- Takes the waist motor's torque to the large gear that turns a heavy robot arm about its vertical axis.
- Datum: the motor's flange face, measured along its shaft.
- Motor shaft: 32 mm, ending at 58 mm, with a shoulder at 5 mm, a 10 × 8 key from 6 to 56 mm, and an M12 thread in its end.
- Driven gear: module 2.5, 94 teeth, 20° spur, from 34 to 58 mm; centres 150 mm apart.
- Motor and pinion are lowered together through an 80 mm hole.
- 28 N m steady, 58 N m at peak, both ways, up to 4,500 rpm, in oil.
- 30 needed a year.

Module and centre distance leave no choice of teeth: 2 × 150 / 2.5 − 94 = 26. The tip is then 70 mm across and passes the 80 mm hole with 5 mm all round.

At peak the teeth carry 58 / 0.0325 = 1.8 kN, about 86 MPa at the root over the 24 mm of contact. The load reverses for years, so I use 16MnCr5: turned, broached, hobbed and case-hardened, with the bore ground and the flanks honed afterwards.

The teeth are 26 mm long and overlap the gear by 1 mm at each end, so small height errors cost no contact. A 50 mm hub runs back to the shaft's shoulder and sets the height without a spacer. It keeps 5 mm of steel over the keyway's corners. The pinion ends 1 mm beyond the shaft, so a plate screwed to the shaft's end clamps the pinion and not the shaft.

The part in build123d (millimetres):

```python
"""Waist pinion. The motor's flange face is at z = 420, and its shaft points down, to -z."""

import math
from collections import namedtuple
from build123d import *

ADD = Mode.ADD
CUT = Mode.SUBTRACT
DRILL_POINT = 0.3  # of the diameter, at 118 degrees
WAYS = {"+X": Rot(0, 90, 0), "-X": Rot(0, -90, 0), "+Y": Rot(-90, 0, 0), "-Y": Rot(90, 0, 0), "+Z": Rot(0, 0, 0), "-Z": Rot(180, 0, 0)}
ORIGIN = WAYS["+Z"]


def polar(r, angle, x=0, y=0):
    return (x + r * math.cos(math.radians(angle)), y + r * math.sin(math.radians(angle)))


def core_hole(h):
    """Diameter and full depth of the drill that goes first."""
    if h.kind == "tap":
        return round(h.d - h.pitch + 0.01, 1), h.depth + 2 * h.pitch
    return (h.d - 0.2 - 0.3 * (h.d > 13), h.depth + (h.kind == "ream")) if "ream" in h.kind else (h.d, h.depth)


def drill(*patterns):
    for h in patterns:
        d, deep = core_hole(h)
        mouth = [(h.sunk_d / 2, 0), (h.sunk_d / 2, -h.sunk), (h.d / 2, -h.sunk)] if h.sunk else [(h.d / 2, 0)]
        step = [(d / 2, -z) for z in sorted({h.depth, deep})] if d < h.d else []
        foot = [(0, -h.depth)] if h.through else [*step, (0, -deep - DRILL_POINT * d)]
        bit = Solid.revolve(Face(Wire.make_polygon([(r, 0, z) for r, z in [(0, 0), *mouth, (h.d / 2, -h.depth), *foot]])), 360, Axis.Z)
        add([h.on * Pos(x, y) * bit for x, y in h.spots], mode=CUT)


def outline(points, radius=0):
    """A polygon; a point's third number, or else radius, rounds its corner."""
    corners = [p[:2] for p in points]
    if sum(a[0] * b[1] - a[1] * b[0] for a, b in zip(corners, corners[1:] + corners[:1])) < 0:
        points, corners = points[::-1], corners[::-1]
    with BuildSketch() as s:
        Polygon(*corners, align=None)
        for p in points:
            if r := p[2] if len(p) > 2 else radius:
                fillet(s.vertices().sort_by_distance((p[0], p[1], 0))[0], r)
    return s.sketch


def slab(on, sketch, z0, z1, mode=ADD):
    extrude(on * Pos(0, 0, z0) * sketch, z1 - z0, dir=Plane(on).z_dir, mode=mode)


def block(x0, x1, y0, y1, z0, z1, mode=ADD, on=ORIGIN):
    with Locations(on * Pos((x0 + x1) / 2, (y0 + y1) / 2, (z0 + z1) / 2)):
        Box(abs(x1 - x0), abs(y1 - y0), abs(z1 - z0), mode=mode)


def turned(profile, on=ORIGIN, mode=ADD):
    """A profile of (radius, height) about the z of that place."""
    revolve(on * Rot(90, 0, 0) * outline(profile), Axis(on.position, Plane(on).z_dir), mode=mode)


def stepped(outside, inside=(), start=0, edge=0.5):
    """The profile of a turned piece from its steps, each (diameter, where it ends); outer corners are chamfered, and a low step is a lead-in cone."""
    def chain(steps):
        return [(d / 2, z) for (d, end), begin in zip(steps, [start, *(s[1] for s in steps)]) for z in (begin, end)]
    points = chain(outside) + chain(inside or [(0, outside[-1][1])])[::-1]
    profile = []
    for a, b, c in zip(points[-1:] + points, points, points[1:] + points[:1]):
        back, on = Vector(*a) - Vector(*b), Vector(*c) - Vector(*b)
        size = min(edge, back.length / 2.5, on.length / 2.5)
        short, long = sorted((back, on), key=lambda v: v.length)
        if b[0] and back.cross(on).Z < 0 and short.length < 0.6:
            profile.append(tuple(Vector(*b) + long.normalized() * 2 * short.length)[:2])
        elif b[0] and back.cross(on).Z < 0:
            profile += [tuple(Vector(*b) + way.normalized() * size)[:2] for way in (back, on)]
        else:
            profile.append(b)
    return profile


Gear = namedtuple("Gear", "module teeth")
BACKLASH = 0.1


def tip_d(g):
    return g.module * (g.teeth + 2)


def tooth_gap(g):
    """The space between two involute teeth, 20 degrees, on +x."""
    pitch_r = g.module * g.teeth / 2
    base_r, root_r, out_r = pitch_r * math.cos(math.radians(20)), pitch_r - 1.25 * g.module, pitch_r + 1.1 * g.module
    low_r = max(base_r, root_r + 0.3 * g.module)
    involute = lambda r: math.sqrt((r / base_r) ** 2 - 1) - math.acos(base_r / r)
    half = lambda r: math.degrees((math.pi * g.module / 2 + BACKLASH) / (2 * pitch_r) - involute(pitch_r) + involute(r))
    with BuildSketch() as gap:
        with BuildLine():
            a, b = [ThreePointArc(*[polar(r, side * half(r)) for r in (low_r, pitch_r, out_r)]) for side in (1, -1)]
            floor = half(low_r) - math.degrees(0.2 * g.module / root_r)
            Polyline(a @ 0, polar(root_r, floor), polar(root_r, -floor), b @ 0)
            Line(a @ 1, b @ 1)
        make_face()
    return gap.sketch.face()


def tooth_gaps(g):
    """A tooth stands on +x."""
    gap = tooth_gap(g)
    return Sketch([Rot(0, 0, 360 * (k + 0.5) / g.teeth) * gap for k in range(g.teeth)])


Key = namedtuple("Key", "w h length shaft_depth hub_depth")  # DIN 6885 A
Motor = namedtuple("Motor", "size length flange pilot_d circle screw shaft_d shaft_l key torque")
MAIN_MOTOR = Motor(190, 265, 16, 180, 215, 12, 32, 58, Key(10, 8, 50, 5, 3.3), 28)  # IEC 60072 flange FF215
SHAFT_SHOULDER = 5
COLUMN_TOP = 420
WAIST_PINION = Gear(2.5, 26)
WAIST_GEAR_Z = (362, 386)
WAIST_PINION_Z, WAIST_HUB_D = (WAIST_GEAR_Z[0] - 1, WAIST_GEAR_Z[1] + 1, COLUMN_TOP - SHAFT_SHOULDER), 50  # teeth from and to, the hub's end
WAIST_PINION_BLANK = stepped([(tip_d(WAIST_PINION), WAIST_PINION_Z[1]), (WAIST_HUB_D, WAIST_PINION_Z[2])], [(MAIN_MOTOR.shaft_d, WAIST_PINION_Z[2])], WAIST_PINION_Z[0])


def revolved(profile, *holes, gear=None, teeth=None):
    """A turned piece with its holes, and with teeth between two heights."""
    with BuildPart() as p:
        turned(profile)
        drill(*holes)
        if gear:
            slab(ORIGIN, tooth_gaps(gear), *(teeth or (min(z for _, z in profile), max(z for _, z in profile))), CUT)
    return p.part


def keyway(key, bore, z0, z1):
    block(0, bore / 2 + key.hub_depth, -key.w / 2, key.w / 2, z0, z1, CUT)


profile = WAIST_PINION_BLANK
key = MAIN_MOTOR.key
gear = WAIST_PINION
teeth = WAIST_PINION_Z[:2]

radii, heights = zip(*profile)
with BuildPart() as p:
    add(revolved(profile, gear=gear, teeth=teeth))
    keyway(key, 2 * min(radii), min(heights), max(heights))

result = p.part
```
